This is the fixed floor on which four loose 27 mm balls lie in a baby's toy, above a spinning drum. Take the drum's top face as zero height; sizes are in mm.

The drum's radius is 50 at the top and 50.5 lower down. Two opposite strikers stand on it, 5 high and 1.8 thick, on radius 46.5. They must hit the underside of a resting ball with about 3 of overlap, and never touch the deck. A column of radius 18.7 turns through the middle. The clear dome's inside radius is 64 at height 11 and 65.5 at -19.5.

The deck is carried by three notches, 20.3 wide, in a ledge between radius 66.1 and 67.4, at 0, 120 and 240°. Their floors are at -21.5, and the dome's flange closes them at -19.5. The child should see the drum turning. Loads are only knocks from 4 g balls. Yearly need: 100,000.

Balls must settle where the strikers reach them, so the deck is a ring of seats. There are seven, on a 42.5 mm radius. With an odd number, one striker is between seats when the other is under a ball, so only one ball is started at a time.

Between the seats the deck rises in seven ridges. Flat lands there would be nearly 9 mm wide at the narrowest, and a ball could stop on them, out of the strikers' reach. Each ridge is 1 mm high along its middle, from the mound to the rim, and slopes nearly 6° down to the seats on both sides. It is 20 mm wide at its foot, because the lands widen to over 19 mm where the dome stops a ball, and a narrower ridge would leave flats beside it. The seats' mouths cut into the slopes, so a ball drops in over an edge up to 0.6 mm high. The wall thickens to 3 mm only along the crests, where a little sink does no harm.

Each seat narrows to a 23 mm throat, and a 27 mm ball rests in its rounded mouth with its underside hanging through. With the deck's face 11 mm above the drum, the strikers overlap the ball by 3.2 mm. A track 6.5 mm wide is cut through the seat walls, which leaves over 2 mm on each side of a striker.

A 4 mm mound round the bore keeps balls off the turning column. Three large windows show the drum and leave three broad legs, each ending in a 20 mm tab for its notch. The deck is one ABS injection moulding. The legs lean outward 2.5° so that it draws easily, and the seats and windows are formed where the mould halves meet.

The model, in FreeCAD:

```python
"""Deck. Zero height is its upper face at the foot of the ridges, 11 mm above the drum's top face; SEAM_Z and DECK_Z alone are heights above the table."""

import FreeCAD as App
import Part
from FreeCAD import Vector
from math import radians, sin, tan

WALL = 2
THIN = 1.8
ROOT = 0.5
DRAFT, LEAST_DRAFT = 1, 0.6
SEAM_Z = 24
DECK_Z = 54.5
STRIKER_R = 46.5
DECK_R, DECK_SKIRT, DECK_LEAN, DECK_BORE_R, MOUND_R, MOUND_H = 61.5, 6.5, 2.5, 20, 28, 4
LEGS = 3
WINDOW_W = 57
WINDOW_SLANT = 31
TAB_W, TAB_R = 20, 68  # a tab on each leg, trapped under the dome's flange
SEATS, SEAT_R, MOUTH_D, THROAT_D, SEAT_H, MOUTH_ROUND, TRACK_W = 7, 42.5, 25.5, 23, 7.5, 1.5, 6.5
RIDGE_W, RIDGE_H, RIDGE_L = 20, 1, 32  # ridges between the seats, which shed a ball into them
LEG_H = DECK_Z - SEAM_Z + WALL


def lean(height, angle=DRAFT):
    return abs(height) * tan(radians(angle))


def section(*corners):
    """A polygon; a third number rounds that corner."""
    points = [Vector(corner[0], 0, corner[1]) for corner in corners]
    path = []
    for i, corner in enumerate(corners):
        point = points[i]
        if len(corner) == 3:
            radius = corner[2]
            back = (points[i - 1] - point).normalize()
            ahead = (points[(i + 1) % len(points)] - point).normalize()
            half = back.getAngle(ahead) / 2
            reach = radius / tan(half)
            middle = point + (back + ahead).normalize() * (radius / sin(half) - radius)
            path.append((point + back * reach, middle, point + ahead * reach))
        else:
            path.append((point,))
    edges = []
    for i, stretch in enumerate(path):
        edges.append(Part.LineSegment(path[i - 1][-1], stretch[0]).toShape())
        if len(stretch) == 3:
            edges.append(Part.Arc(*stretch).toShape())
    return Part.Face(Part.Wire(edges))


def revolved(*corners):
    """Revolves a half section of (radius, height) corners about z."""
    return section(*corners).revolve(Vector(0, 0, 0), Vector(0, 0, 1), 360)


def turned(shape, angle):
    return shape.rotated(Vector(0, 0, 0), Vector(0, 0, 1), angle)


def tube(inner, outer, root, tip):
    """A ring wall, drafted from its root to its tip."""
    draft = lean(tip - root, LEAST_DRAFT)
    return revolved((inner, root), (outer, root), (outer - draft, tip), (inner + draft, tip))


def ribs(count, inner, outer, width, root, tip):
    """Radial ribs or keys, or the notches that take them, drafted from root to tip."""
    draft = lean(tip - root, LEAST_DRAFT)
    rib = Part.makeWedge(
        inner, root, -width / 2, -width / 2 + draft, inner + draft,
        outer, tip, width / 2, width / 2 - draft, outer - draft,
    ).rotated(Vector(0, 0, 0), Vector(1, 0, 0), 90)  # a wedge narrows along y
    return [turned(rib, i * 360 / count) for i in range(count)]


foot_r = DECK_R + lean(LEG_H, DECK_LEAN)
sill = WINDOW_W / 2 + lean(LEG_H - DECK_SKIRT, WINDOW_SLANT)

seat_wall = revolved(
    (0, -SEAT_H), (THROAT_D / 2 + THIN, -SEAT_H), (MOUTH_D / 2 + THIN - 0.3, -WALL, ROOT),
    (MOUTH_D / 2 + THIN + ROOT, -WALL), (0, -ROOT),
)
seat_hole = revolved(
    (0, -SEAT_H), (THROAT_D / 2, -SEAT_H), (MOUTH_D / 2, 0, MOUTH_ROUND),
    (MOUTH_D / 2 + MOUTH_ROUND, 0), (MOUTH_D / 2 + THIN, WALL), (0, WALL),  # clears the ridges from the mouth
)

deck = revolved(
    (DECK_BORE_R, MOUND_H - WALL), (DECK_BORE_R, MOUND_H, 0.6), (MOUND_R - 2.5, MOUND_H - 1, 6), (MOUND_R, 0),
    (DECK_R, 0, 2.5), (foot_r, -LEG_H), (foot_r - WALL, -LEG_H), (DECK_R - WALL, -WALL, 0.6),
    (MOUND_R - 1, -WALL), (MOUND_R - 3.5, MOUND_H - 2.8, 4),
)

window = turned(
    section((-sill, -LEG_H), (sill, -LEG_H), (WINDOW_W / 2, -DECK_SKIRT, 4), (-WINDOW_W / 2, -DECK_SKIRT, 4)), 90
).extrude(Vector(TAB_R, 0, 0))
for leg in range(LEGS):
    deck = deck.cut(turned(window, (leg + 0.5) * 360 / LEGS))

deck = deck.fuse(ribs(LEGS, foot_r - THIN, TAB_R, TAB_W, -LEG_H, WALL - LEG_H))

ridge = (
    turned(section((-RIDGE_W / 2, 0), (RIDGE_W / 2, 0), (0, RIDGE_H)), 90)
    .translated(Vector(MOUND_R - WALL, 0, 0))  # its inner end is buried in the mound
    .extrude(Vector(RIDGE_L, 0, 0))
)
for land in range(SEATS):
    deck = deck.fuse(turned(ridge, (land + 0.5) * 360 / SEATS))

seats = [turned(Part.Vertex(SEAT_R, 0, 0), seat * 360 / SEATS).Point for seat in range(SEATS)]
deck = deck.fuse([seat_wall.translated(seat) for seat in seats])
deck = deck.cut([seat_hole.translated(seat) for seat in seats])
deck = deck.cut(tube(STRIKER_R - TRACK_W / 2, STRIKER_R + TRACK_W / 2, -SEAT_H, -WALL))  # the strikers' track notches the seats

result = deck.removeSplitter()
Part.show(result)
```
